- Housing of a small brushed motor; it also closes the magnetic circuit. Datum: front outer face, plus toward the rear.
- Magnets: two ferrite arcs, outside radius 9.4 mm, 13.5 mm high, from +3.7 to +22.2. Their edges end 3.2 mm from the centre plane. A spring at the top pushes them apart, so they need stops at the bottom and front.
- Front bearing: bush 4.03 mm across, 3 mm long, from −1.3; the 2 mm shaft passes through.
- Gearhead: 5.65 mm centring bore; two M2 screws, 5 mm either side of the axis, reach 1.4 mm past the datum.
- Rear: a 1 mm plastic holder and a 0.5 mm steel cover, seated from +30.2, held for good.
- Room: a trough 24 mm wide down to 3.7 mm below the axis, narrowing to 12 mm at 12.9 mm below it.
- Stall torque: 11 mN m.
- 20,000 a year, indoors.

The can has to conduct flux and be a closed cup, so it is deep drawn from soft DC01 steel, 0.8 mm thick, and zinc plated. The round sides follow the magnets, at 20.4 mm outside. The flats are 15.4 mm apart. It is 32 mm long.

A drawn boss, 5.6 mm across and 2.2 mm high, does two jobs: outside it centres the motor, inside its 3.97 mm seat grips the bush. A 0.8 mm wall holds only two turns of M2, so the screw holes are plunged into collars 1.2 mm deep, which give three.

Small lugs, half sheared from the lower flat, stop the magnets at their edges and front ends. At the rear a ledge 0.25 mm wide is coined into the rim, and holder and cover sit on it. Four stakes, each 1.6 mm wide, are then pushed in over the cover. Each round side has a vent slot near the front.

The model, in CadQuery:

```python
"""Motor can."""

from math import sqrt
import cadquery as cq

M2 = 2
CAN_D, CAN_FLATS, CAN_L, CAN_T, CAN_CORNER, CAN_EDGE = 20.4, 15.4, 32, 0.8, 1.8, 1.3
VENT_Z, VENT_L, VENT_H = 2.6, 1.6, 2.8
BOSS_D, BOSS_H, BOSS_HOLE, BOSS_ROOT, BOSS_MOUTH, BOSS_FLOOR = 5.6, 2.2, 2.6, 0.3, 0.6, 0.2  # its three radii are restruck
MOTOR_SCREW_X, COLLAR_D, COLLAR_H = 5, 2.6, 1.2  # three turns of thread; the 0.4 that stands proud comes out of the hole
SLEEVE_SEAT = 3.97
LID_T = 0.5
LID_Z = 31.2
LID_LEDGE = 0.25  # coined in the can's rim; brush holder and rear cover sit on it
STAKE_W, STAKE_IN, STAKE_ANGLE = 1.6, 0.25, 40
HOLDER_T = 1
MAGNET_Z = 3.7
MAGNET_L = 18.5
MAGNET_EDGE = 3.2
LUG_W, LUG_H, SIDE_LUG_L, END_LUG_L = 1.2, 0.45, 8, 1.6
SCREWS = [(MOTOR_SCREW_X, 0), (-MOTOR_SCREW_X, 0)]


def can_section(inset=0, z=0):
    r, y, corner = CAN_D / 2 - inset, CAN_FLATS / 2 - inset, CAN_CORNER - inset
    # The corner's arc runs from (x, y) on the flat to (u, v) on the round side
    x = sqrt((r - corner) ** 2 - (y - corner) ** 2)
    u, v = x * r / (r - corner), (y - corner) * r / (r - corner)
    return (
        cq.Workplane("XY", origin=(0, 0, z))
        .moveTo(-x, y)
        .lineTo(x, y)
        .tangentArcPoint((u, v), relative=False)
        .threePointArc((r, 0), (u, -v))
        .tangentArcPoint((x, -y), relative=False)
        .lineTo(-x, -y)
        .tangentArcPoint((-u, -v), relative=False)
        .threePointArc((-r, 0), (-u, v))
        .tangentArcPoint((-x, y), relative=False)
        .close()
    )


def edges_at(part, z, radius, spots=((0, 0),)):
    """The round edges of that radius at that height, about Z or other spots."""
    return part.edges("%CIRCLE").filter(
        lambda e: abs(e.radius() - radius) < 0.05
        and any((e.arcCenter() - cq.Vector(x, y, z)).Length < 0.01 for x, y in spots)
    )


def can_outside(length=CAN_L):
    """The room that the can takes, as the drawing die gives it."""
    body = can_section().extrude(length).faces("<Z").edges().fillet(CAN_EDGE)
    body = body.union(cq.Workplane("XY").circle(BOSS_D / 2).extrude(-BOSS_H))
    body = body.faces("<Z").edges().fillet(CAN_T + BOSS_FLOOR)
    return edges_at(body, 0, BOSS_D / 2).fillet(BOSS_ROOT)


def can_inside(length=CAN_L):
    room = can_section(CAN_T, CAN_T).extrude(length - CAN_T)
    room = room.faces("<Z").edges().fillet(CAN_EDGE - CAN_T)
    room = room.union(cq.Workplane("XY", origin=(0, 0, CAN_T - BOSS_H)).circle(SLEEVE_SEAT / 2).extrude(BOSS_H))
    room = edges_at(room, CAN_T, SLEEVE_SEAT / 2).fillet(BOSS_MOUTH)
    room = edges_at(room, CAN_T - BOSS_H, SLEEVE_SEAT / 2).fillet(BOSS_FLOOR)
    room = room.union(can_section(CAN_T - LID_LEDGE, LID_Z - HOLDER_T).extrude(length - LID_Z + HOLDER_T))
    # Collars, extruded for the threads
    room = room.cut(cq.Workplane("XY").pushPoints(SCREWS).circle(COLLAR_D / 2).extrude(COLLAR_H))
    return edges_at(room, CAN_T, COLLAR_D / 2, SCREWS).fillet(BOSS_FLOOR)


staked = True

can = (
    can_outside()
    .cut(can_inside())
    .cut(cq.Workplane("XY").circle(BOSS_HOLE / 2).extrude(1.5 * BOSS_H, both=True))
    .cut(cq.Workplane("XY").pushPoints(SCREWS).circle(M2 / 2).extrude(COLLAR_H))
    .cut(cq.Workplane("YZ").center(0, VENT_Z).slot2D(VENT_H, VENT_L).extrude(CAN_D, both=True))
)
if staked:
    # The magnets' stops, half sheared in the lower flat: before the magnets go in, but listed with the stakes
    for x, z, wide, long in (
        (MAGNET_EDGE - LUG_W / 2, MAGNET_Z + MAGNET_L / 2, LUG_W, SIDE_LUG_L),
        (MAGNET_EDGE + END_LUG_L / 2, MAGNET_Z - LUG_W / 2, END_LUG_L, LUG_W),
    ):
        lugs = (
            cq.Workplane("XZ", origin=(0, -CAN_FLATS / 2, 0))
            .pushPoints([(x, z), (-x, z)])
            .rect(wide, long)
            .extrude(-LUG_H)
        )
        can = can.union(lugs.translate((0, CAN_T, 0))).cut(lugs)
    # Four stakes: the rim is nicked and pushed in over the rear cover
    bore, high = CAN_D / 2 - CAN_T + LID_LEDGE, CAN_L - LID_Z - LID_T
    stake = cq.Workplane("XY").box(2 * STAKE_IN, STAKE_W, high, centered=(True, True, False))
    for angle in (STAKE_ANGLE, -STAKE_ANGLE, 180 + STAKE_ANGLE, 180 - STAKE_ANGLE):
        can = can.union(stake.translate((bore, 0, CAN_L - high)).rotate((0, 0, 0), (0, 0, 1), angle))
        can = can.cut(stake.translate((CAN_D / 2, 0, CAN_L - high)).rotate((0, 0, 0), (0, 0, 1), angle))

result = can
```
